One fist holds a 1.4 kg haptic device by this piece, palm down, with hands up to 85 mm across the fingers. Take the centre of the front guard's rear face as datum, x toward the elbow. The side walls are at y = ±65; each has two rails, 4 mm high, whose facing sides are at z = ±16.3 from x = 1 to 48. From each side wall a servo 20 mm high reaches in to y = ±48.3 between x = 27 and 68, and may be 1 mm deeper from another supplier; its front screws stand at x = 22.7, z = ±5. Top and bottom servos reach in to z = ±48.3. M3 screws come through the guard at y ±57, z ±9 and stand out 5 mm. A 50 N knock 160 mm from the centre twists the hand with 8 N m. The piece is fitted before the servos, indoors, five times a year.

The hand wants a bar, and the only firm footing is the guard in front, so the bar stands on two legs. It is 30 x 32 mm in section with 12 mm corner radii, centred at x = 53. That leaves a finger window 96 mm wide and 38 mm deep, and 32 mm above the bar for the hand.

The side servos stand where the legs must run. Each leg therefore forks behind a solid 16 mm foot into two prongs 5.4 mm thick, 21.2 mm apart, leaving 0.6 mm above and below the servo. The bar's ends are cut back to 2.5 mm from the servos, enough for a deeper one.

The legs slide between the rails with 0.3 mm a side, so the rails bear only once the legs have given that much. Until then the four screws, 58 mm from the centre, take a twist of 8 N m about the forearm alone: 35 N each, or 47 N with the knock's own push, little for M3. A knock forward, 160 mm above the centre, pulls harder: it prises the feet off the guard about their lower edges, 25 mm below the upper screws, and each of these two takes 50 x 176 / (2 x 25) = 176 N. Heat-set M3 inserts in the feet give metal threads; round an insert of 4 x 6 mm that pull is 2.3 MPa, little for PLA.

It is printed in PLA on one flat, so that layers run along the bar and round the legs. Supports carry the upper prongs.

The part in CadQuery (millimetres):

```python
"""Grip. A bar along y on two forked legs, whose feet stand on the guard."""

import cadquery as cq

SLIP = 0.4  # a side, where one printed piece slides in another
LEAD_IN = 0.5
FRAME_W = 150
FRAME_D = 100
WALL = 10
OPENING = FRAME_W - 2 * WALL
LEDGE_T = 3
GUARD_T = 4
GUARD_X = -FRAME_D / 2 + LEDGE_T  # its front face
GRIP_D, GRIP_W, GRIP_R, GRIP_L, GRIP_X = 30, 32, 12, 96, 10
FORK_W = 21.2
FORK_X = -27
LEG_EDGE = 2
GRIP_RELIEF = 2.5  # between the bar's ends and the side servos, which may stand 1 deeper from another maker
GRIP_SCREW_Y, GRIP_SCREW_Z = 57, 9
INSERT_D, INSERT_L = 4, 6  # M3 heat-set insert
SERVO_DOWN = 26.7
GRIP_SCREWS = [(i * GRIP_SCREW_Y, j * GRIP_SCREW_Z) for i in (-1, 1) for j in (-1, 1)]

sole = GUARD_X + GUARD_T
bar, leg_t = GRIP_X - sole, OPENING / 2 - SLIP - GRIP_L / 2
bar_end = FRAME_W / 2 - SERVO_DOWN - GRIP_RELIEF

legs = (
    cq.Workplane("YZ")
    .rarray(GRIP_L + leg_t, 1, 2, 1)
    .rect(leg_t, GRIP_W)
    .extrude(bar)
    .edges("|X")
    .fillet(LEG_EDGE)
    .faces("<X")
    .edges()
    .chamfer(LEAD_IN)
)
crossbar = (
    cq.Workplane("XZ", origin=(bar, 0, 0))
    .rect(GRIP_D, GRIP_W)
    .extrude(GRIP_L / 2 + leg_t, both=True)
    .edges("|Y")
    .fillet(GRIP_R)
)
# the forks run on into the bar's ends
fork = (
    cq.Workplane("XZ", origin=(FORK_X - sole + FRAME_D / 2, -bar_end, 0))
    .rect(FRAME_D, FORK_W)
    .extrude(OPENING / 2 - bar_end)
    .edges("|Y")
    .fillet(LEG_EDGE)
)
# the prongs end blunt
blunt = (
    cq.Workplane("XY")
    .box(GRIP_D, leg_t, 2 * GRIP_W, centered=(False, False, True))
    .translate((bar + GRIP_D / 4, GRIP_L / 2, 0))
)
inserts = cq.Workplane("YZ").pushPoints(GRIP_SCREWS).circle(INSERT_D / 2).extrude(INSERT_L + 1)

result = (
    legs.union(crossbar)
    .cut(fork)
    .cut(fork.mirror("XZ"))
    .cut(blunt)
    .cut(blunt.mirror("XZ"))
    .cut(inserts)
)
```
